Sixteen thousand a year of these, four to a product, keep a bench hotplate stirrer from sliding and hold its vented bottom sheet 7 mm off the bench so that cooling air can enter. Each one fits under a 1.5 mm steel sheet at a 3.4 mm hole, carries up to 25 N with a full vessel on the plate, and meets water and mild laboratory spills; no metal may touch the bench.

Grip and resistance to spills suggest NBR rubber, compression moulded in a shut mould that parts at the foot's top face. The foot is 7 mm high and tapers from 13 mm at the sheet to 11 mm at the bench, which helps it out of the mould. The lower edge is rounded by 1 mm.

An M3 screw holds it through a 3.4 mm hole. The head and a washer sit in a recess 7.4 mm across and 4 mm deep. Together they take 2.9 mm, so the head sits 1.1 mm above the bench before the rubber gives. Under 25 N, NBR of a usual 60 Shore A, with a modulus of about 3.6 MPa, gives about 0.6 mm: 25 × 4 / (60 × 3.6) = 0.46 mm in the ring round the recess, about 60 mm² in section, and 25 × 3 / (115 × 3.6) = 0.18 mm in the rubber above it, about 115 mm². That leaves about 0.5 mm, so the head still clears the bench. The 3 mm of rubber left above the recess is what the screw clamps; a lock nut on the sheet holds it without crushing it.

The part in CadQuery (millimetres):

```python
"""Foot."""

import cadquery as cq

CLEAR = {3: 3.4, 4: 4.5}
FOOT_H, FOOT_D, FOOT_TIP_D = 7, 13, 11
FOOT_WEB = 3
FOOT_RECESS = 7.4

foot = (
    cq.Workplane("XZ")
    .polyline([(0, 0), (FOOT_TIP_D / 2, 0), (FOOT_D / 2, FOOT_H), (0, FOOT_H)])
    .close()
    .revolve(360, (0, 0, 0), (0, 1, 0))
    .faces("<Z")
    .edges()
    .fillet(1)
    .faces("<Z")
    .workplane(origin=(0, 0, 0))
    .cboreHole(CLEAR[3], FOOT_RECESS, FOOT_H - FOOT_WEB)
)

result = foot
```
